Cooks put dishes and tools, up to 15 kg, on this surface in front of a hot horizontal drum of 350 mm radius, and they lean against its front edge and wipe it down after service. It lies on three steel brackets, 3 thick with flat tops 156.5 below the drum's axis, which reach 480 in front of that axis; each has two 6.5 mm holes, 360 and 450 in front of the axis, and the rows of holes are 300 apart. Two such surfaces stand side by side with their middles 750 apart, nothing may reach further than 550 in front of the axis, and 240 are needed a year outdoors.

Wet cloths, grease and rain call for stainless, so I use brushed 304 sheet, 1.5 thick, laser cut and folded. It is 710 x 175. That leaves 40 between the two shelves, and 6 between the rear edge and the drum.

The front edge lies 495 from the axis, 15 beyond the brackets' tips. A 15 mm lip folded down at the front and both sides hides the tips, stiffens the thin sheet, and gives the cook a rounded edge of 3 mm radius to lean on. The front corners are relieved by 4.5 mm squares, so the three folds don't tear into each other.

Six 5 mm seats take clinch studs over the brackets' holes. The studs end flush with the top, so no screw heads collect grease.

The model, in FreeCAD:

```python
"""Shelf. Its top at z = 0, its front lip at y = 0."""

import FreeCAD as App
import Part
from FreeCAD import Vector

SHELF_WIDTH = 710
SHELF_DEPTH = 175
SHELF_T = 1.5
SHELF_LIP = 15
SHELF_FRONT = -495
BRACKET_X = (-300, 0, 300)
STUD_D = 5
STUD_Y = (-360, -450)
SIDES = (-1, 1)


def stud_spots():
    return [(x, y) for x in BRACKET_X for y in STUD_Y]


def bend_edges(shape, inset):
    """The front and side edges of the plate, inset from its outer faces."""
    edges = []
    for edge in shape.Edges:
        c = edge.CenterOfMass
        at_front = abs(c.y - inset) < 1e-4
        at_side = abs(abs(c.x) - (SHELF_WIDTH / 2 - inset)) < 1e-4
        if abs(c.z + inset) < 1e-4 and (at_front or at_side):
            edges.append(edge)
    return edges


bend = 2 * SHELF_T
inside = Part.makeBox(
    SHELF_WIDTH - 2 * SHELF_T,
    SHELF_DEPTH,
    SHELF_LIP,
    Vector(-SHELF_WIDTH / 2 + SHELF_T, SHELF_T, -SHELF_T - SHELF_LIP),
)
# corner reliefs
relief = bend + SHELF_T
reliefs = [
    Part.makeBox(
        2 * relief,
        2 * relief,
        2 * SHELF_LIP,
        Vector(side * SHELF_WIDTH / 2 - relief, -relief, -SHELF_LIP),
    )
    for side in SIDES
]

shelf = Part.makeBox(
    SHELF_WIDTH, SHELF_DEPTH, SHELF_LIP, Vector(-SHELF_WIDTH / 2, 0, -SHELF_LIP)
)
shelf = shelf.cut(inside).cut(reliefs)
shelf = shelf.makeFillet(bend, bend_edges(shelf, 0))
shelf = shelf.makeFillet(SHELF_T, bend_edges(shelf, SHELF_T))

holes = [
    Part.makeCylinder(STUD_D / 2, 2 * SHELF_LIP, Vector(x, y - SHELF_FRONT, -SHELF_LIP))
    for x, y in stud_spots()
]
result = shelf.cut(holes)
Part.show(result)
```
